The angle sensor of a mini servo has to follow the output shaft without any play, although the two may lie a few hundredths of a millimetre out of line. This piece links them: the output shaft has a hole 3.0 mm deep from its lower end, 2.7 mm across and 2.4 mm over one flat, and the sensor's shaft, 1.5 mm across and 1.15 mm over its flat, enters 2.8 mm of it with the flats facing the same way. Only the sensor's slight drag has to be turned, through 60 degrees each way, between −10 and 50 °C with gear grease near by, and 30,000 are needed each year.

No play and some misalignment together ask for something elastic that stays squeezed. The torque is tiny, so a soft sleeve can carry it. TPU is elastic, stands grease and can be injection moulded in one shot.

The sleeve fills the hole over its full 3.0 mm. It is moulded 0.08 mm larger than the hole outside, and its own hole 0.08 mm smaller than the sensor's shaft. Once fitted, it presses on both flats and both rounds, and a reversal finds no gap. The 0.6 mm of rubbery wall between the rounds gives when the shafts are out of line, and so spares the sensor's bearing.

The upper outside edge has a 0.2 mm chamfer to start it in the hole. At the lower end a cone, 1.9 mm wide at its mouth, guides the sensor's shaft in, since nobody can see that joint while it closes.

The model, in CadQuery:

```python
"""Drive insert. Its squeeze leaves no play between output and sensor, and it gives to the little that they are out of line."""

import math
import cadquery as cq

LEAD_IN = 0.1
POT_SHAFT, INSERT_SEAT = (1.5, 1.15), (2.7, 2.4)  # diameter, over flat
INSERT_L, INSERT_SQUEEZE = 3.0, 0.08  # it is drawn free: so much larger outside, and smaller inside


def flatted(size, grow=0.0):
    """A round with one flat, on +X."""
    diameter, over_flat = size
    r = (diameter + grow) / 2
    x = over_flat - (diameter - grow) / 2
    y = math.sqrt(r**2 - x**2)
    return cq.Workplane("XY").moveTo(x, y).threePointArc((-r, 0), (x, -y)).close()


def insert_hole():
    diameter, _ = POT_SHAFT
    lead_in = cq.Solid.makeCone(diameter / 2 + 2 * LEAD_IN, diameter / 2 - 5 * LEAD_IN, 7 * LEAD_IN)
    return flatted(POT_SHAFT, -INSERT_SQUEEZE).extrude(INSERT_L).union(cq.Workplane(obj=lead_in))


result = (
    flatted(INSERT_SEAT, INSERT_SQUEEZE)
    .extrude(INSERT_L)
    .faces(">Z")
    .edges()
    .chamfer(2 * LEAD_IN)
    .cut(insert_hole())
)
```
